- Seals an ultrasonic transducer to the inside of a robot's dome, so that its sound leaves through the eye hole and doesn't echo in the shell. Each robot has two transducers; 1,200 pieces a year.
- Datum: the flat face of the sensor's stand, from which the transducer's can projects 6.8 mm, 16 mm across.
- The dome's inside is a sphere of 45 mm radius. Its centre lies 30.7 mm behind the datum face.
- The can's axis is square to that face and passes 14.8 mm from the sphere's centre. The second can is its mirror image.
- Beside each can, two M2 screw heads stand on the datum face, 3.5 mm across and 1.3 mm high. They come within 9.4 mm of the can's axis.
- The eye hole in the dome is up to 16.9 mm across at the inside, in line with the can.
- The dome is lowered on last and must close the joint by itself. No load beyond that light squeeze; dry indoor air.

The seal has to give a little as the dome comes down, so I use rubber. EPDM tube cut to length needs no mould.

The bore is 16 mm, to sit on the can. The outside is 18.5 mm, which leaves a land of at least 0.8 mm round the eye hole. It clears the screw heads by only 0.15 mm, so the wall can't be thicker.

One end is square and rests on the stand. The dome slopes away from the other end, because the can's axis misses the sphere's centre. A square cut would touch on one side only, so this end is mitred by 19.6 degrees. The tube is 11.8 mm long on its axis, about 14.9 mm on the long side and 8.7 mm on the short one, taken at mid-wall.

A flat cut doesn't quite follow a sphere. With 0.4 mm of squeeze at the long and short sides, only 0.3 mm would remain between them. That would be too little to be sure of a closed ring: the M3 screws of the dome and of the stand each have about 0.14 mm of play in their holes, and the rubber itself pushes the dome forward. So 0.28 mm can be lost before the cut has strayed at all.

I therefore make the squeeze 1 mm at the long and short sides. Then 0.9 mm remains between them, of which 0.6 mm is left for scatter in the cut, the dome and the stand's fold.

Turned about its axis, the same piece fits either eye, with its short side away from the dome's centre.

The model, in CadQuery:

```python
"""Eye sleeve. Rubber tube on a transducer's can, mitred to the inside of the dome: no sound gets into the shell. Its short side is +x."""

import math
import cadquery as cq

THIN = 1.2
FRONT_Y = -46
DOME_R, DOME_SKIRT, DOME_WALL = 47, 8, 2
EYE_PITCH = 26
EYE_Z = 15
CAN_D = 16
RANGER_Y = -71.5
SLEEVE_D, SLEEVE_PRESS = 18.5, 1  # rubber wells from the cans to the eye holes, pressed by the dome
SPACER_L = 4
STAND_Y = RANGER_Y - SPACER_L
EYE_OFF = math.hypot(EYE_PITCH / 2, EYE_Z - DOME_SKIRT)  # from the dome's centre to an eye's axis
SLEEVE_R = (CAN_D + SLEEVE_D) / 4
SLEEVE_ENDS = [math.sqrt((DOME_R - DOME_WALL) ** 2 - (EYE_OFF + side * SLEEVE_R) ** 2) + SLEEVE_PRESS - (FRONT_Y - STAND_Y + THIN) for side in (-1, 1)]
SLEEVE_L, SLEEVE_MITRE = sum(SLEEVE_ENDS) / 2, math.degrees(math.atan2(SLEEVE_ENDS[0] - SLEEVE_ENDS[1], 2 * SLEEVE_R))

mitre = (
    cq.Workplane(cq.Plane(cq.Location((0, 0, SLEEVE_L), (0, SLEEVE_MITRE, 0))))
    .rect(2 * SLEEVE_D, 2 * SLEEVE_D)
    .extrude(2 * SLEEVE_L)
)
sleeve = (
    cq.Workplane("XY")
    .circle(SLEEVE_D / 2)
    .circle(CAN_D / 2)
    .extrude(2 * SLEEVE_L)
    .cut(mitre)
)

result = sleeve
```
